Inside each folding arm of a camera drone run two power wires of 2.6 mm and a signal wire of 1.8 mm. Folding tugs at them, and the pull must not reach their plugs. Design the piece that holds them at the tube's inner end.

The tube's bore is 22 mm. Seen along its axis, the power wires lie 4.5 mm left and right of centre, and the signal wire 4.5 mm right and 3.5 mm down. The tube's end butts against a wall with an opening 19 mm wide and 13 mm high, centred 1.5 mm below the axis. The plugs are already on the wires when this piece goes on, and they are bigger than the wires. We need 160 a year.

Rubber can hold a wire by friction without cutting its insulation, so this is a 3 mm disc of EPDM, laser cut from sheet with no tool to pay for.

The disc is 22.4 mm across, 0.4 mm over the bore, and stays put when pushed in. The wall's opening is smaller than the disc, so a pull toward the frame can't draw it out. Each wire hole is 0.4 mm under its wire: 2.2 mm for the power wires and 1.4 mm for the signal wire.

As the plugs won't pass those holes, a 0.4 mm slit runs from each hole to the rim. The wire is pressed in sideways, and the tube's bore then closes the slits. They run left, right and down, so no two meet and the disc stays in one piece.

The model, in FreeCAD:

```python
"""Wire grip. A rubber plug in the tube's inner end, where the wall that the tube butts against keeps it in; it takes the pull of the folding arm off the wires' ends.
The wires have their plugs on, and go in through its slits."""

import FreeCAD as App
import Part
from FreeCAD import Vector

GRIP_T, GRIP_SQUEEZE, GRIP_SLIT = 3, 0.4, 0.4
TUBE_D, TUBE_WALL = 25, 1.5
ARM_WIRES = ((-4.5, 0, 2.6), (4.5, 0, 2.6), (4.5, -3.5, 1.8))  # plus, minus and signal: y, w, diameter

part = Part.makeCylinder(TUBE_D / 2 - TUBE_WALL + GRIP_SQUEEZE / 2, GRIP_T)
for (y, w, d), turn in zip(ARM_WIRES, (180, 0, -90)):
    hole = Part.makeCylinder((d - GRIP_SQUEEZE) / 2, GRIP_T)
    slit = Part.makeBox(TUBE_D, GRIP_SLIT, GRIP_T, Vector(0, -GRIP_SLIT / 2, 0))
    cutter = hole.fuse(slit)
    cutter.Placement = App.Placement(Vector(y, w, 0), App.Rotation(Vector(0, 0, 1), turn))
    part = part.cut(cutter)

result = part.removeSplitter()
Part.show(result)
```
